Cards of 102 × 152 mm lie in this box on a sprung plate that presses them up against a removable rim, within reach of a drawing robot's pen. From the centre of its underside, it is screwed down by four M3 screws at (±38, ±62) in a recess of 107.3 × 157.3 mm, holds two springs of 52 mm outside diameter and 1.4 mm wire at (0, ±42), and meets the rim at a height of 72 mm, where the rim's skirt, 1.2 mm thick and 3.2 mm deep, comes down flush with the outside. Four arms of the rim, 12 mm wide and about 1.2 mm thick, hang 13 mm into the long sides at y = ±62, each with a window 6 mm wide and 4 mm high that starts 2 mm above its end; they must hold against a few newtons of spring force yet pull off by hand, and 1000 boxes a year are needed, with little money for tooling.

A deep, thin-walled box at this volume suits moulding, and ABS is tough enough for a snap joint.

The walls are 2.4 mm thick and lean in by 0.6° toward the floor, so that the box leaves its mould. It measures 108 × 158 mm at the joint and 106.5 × 156.5 mm at the foot, which enters the recess. The cards have 0.6 mm a side at the joint.

A tongue 1 mm thick and 3 mm high centres the rim inside its skirt. Each arm drops into a recess that leaves 1 mm of outer wall, and its window catches under a bump. The bump has a 25° lead-in and a 45° holding face, so a firm pull frees the rim.

Moulded undercuts would need moving cores. The bumps are moulded as plain ribs instead, and a cutter forms their undersides.

Two tapered rings, 22 mm high, stand inside the springs with 0.7 mm of play and keep them upright.

The model, in CadQuery:

```python
"""Card box."""

import math
import cadquery as cq

DRAFT = 0.6  # of the mouldings


def corners(x, y):
    return [(x, y), (-x, y), (-x, -y), (x, -y)]


BOX_W = 108
BOX_L = 158
BOX_H = 80
BOX_WALL = 2.4
BOX_BOTTOM = 2
RIM_H = 8
RIM_LAP = 3.2
RIM_SKIRT = 1.2
RIM_PLAY = 0.2
BOX_SCREWS = corners(38, 62)
SNAP_Y, SNAP_W, SNAP_T, SNAP_L, SNAP_PLAY, SNAP_BAR, SNAP_WINDOW = 62, 12, 1.2, 13, 0.2, 2, (6, 4)  # four arms hold the rim, which is pulled off to load cards
SNAP_CATCH, SNAP_LEAD, SNAP_HOLD = 0.55, 25, 45  # depth, and the angles of the ramps that lead in and hold
BOX_SPIGOT = 22
LIFT_SPRINGS, LIFT_SPRING_D, LIFT_WIRE = [(0, -42), (0, 42)], 52, 1.4


def drawn_in(depth, angle=DRAFT):
    return depth * math.tan(math.radians(angle))


def box_plan(inset, r=0):
    plan = cq.Sketch().rect(BOX_W - 2 * inset, BOX_L - 2 * inset)
    return plan.vertices().fillet(r) if r else plan


def pad(start, end, plan, taper=0):
    """Extrudes a plan from one height to another, with walls that lean in by an angle on the way."""
    return cq.Workplane("XY", origin=(0, 0, start)).placeSketch(plan).extrude(end - start, taper=taper)


SNAP_X = BOX_W / 2 - BOX_WALL
SNAP_FLOOR = BOX_H - RIM_H - SNAP_L - 2


def snap_bump():
    """Seen along the wall: a lead-in above, and the ramp that holds below."""
    skin, proud = SNAP_X + SNAP_T + SNAP_PLAY, SNAP_PLAY + SNAP_CATCH
    hold, lead_in = (math.tan(math.radians(angle)) for angle in (SNAP_HOLD, SNAP_LEAD))
    foot = BOX_H - RIM_H - SNAP_L + SNAP_BAR - SNAP_PLAY / hold
    crest = foot + proud / hold
    return [
        (skin + 0.3, foot - 0.3 / hold),
        (skin + 0.3, crest + 0.6 + (proud + 0.3) / lead_in),
        (skin - proud, crest + 0.6),
        (skin - proud, crest),
    ]


top = BOX_H - RIM_H
part = pad(top, 0, box_plan(0), DRAFT)

# tongue for the rim
tongue_top = top + RIM_LAP - 0.2
tongue = pad(top, tongue_top, box_plan(RIM_SKIRT + RIM_PLAY)).cut(pad(top, tongue_top, box_plan(BOX_WALL, 0.9)))
part = part.union(tongue)

part = part.cut(pad(top, BOX_BOTTOM + BOX_WALL, box_plan(BOX_WALL, 0.9), DRAFT))
cove = pad(top, BOX_BOTTOM, box_plan(BOX_WALL, BOX_WALL), DRAFT).faces("<Z").edges().fillet(BOX_WALL / 2)
part = part.cut(cove)

# a recess for each of the rim's arms, and the bump that it catches under
recess_depth = 2 + SNAP_T + SNAP_PLAY
recesses = (
    cq.Sketch()
    .push(corners(SNAP_X - 2 + recess_depth / 2, SNAP_Y))
    .rect(recess_depth, SNAP_W + 0.8)
)
part = part.cut(pad(top, BOX_H, recesses))
part = part.cut(pad(top, SNAP_FLOOR, recesses, DRAFT))
bumps = (
    cq.Workplane("XZ", origin=(0, SNAP_Y, 0))
    .polyline(snap_bump())
    .close()
    .extrude(SNAP_WINDOW[0] / 2 - 0.5, both=True)
    .mirror("XZ", (0, 0, 0), union=True)
    .mirror("YZ", (0, 0, 0), union=True)
)
part = part.union(bumps)

# a thin ring inside each spring's end, blended into the floor that it stands on
r, lean = LIFT_SPRING_D / 2 - LIFT_WIRE - 0.7, drawn_in(BOX_SPIGOT)
spigot = (
    cq.Workplane("XZ")
    .polyline([
        (r - 1.6, BOX_BOTTOM),
        (r, BOX_BOTTOM),
        (r - lean, BOX_BOTTOM + BOX_SPIGOT),
        (r - 1.6 + lean, BOX_BOTTOM + BOX_SPIGOT),
    ])
    .close()
    .revolve(360, (0, 0, 0), (0, 1, 0))
)
for x, y in LIFT_SPRINGS:
    part = part.union(spigot.translate((x, y, 0)))
part = (
    part.edges("%CIRCLE")
    .filter(lambda e: e.radius() > r - 2 and abs(e.BoundingBox().center.z - BOX_BOTTOM) < 0.01)
    .fillet(0.6)
)

part = part.cut(cq.Workplane("XY").pushPoints(BOX_SCREWS).circle(3.4 / 2).extrude(BOX_BOTTOM))

result = part
```
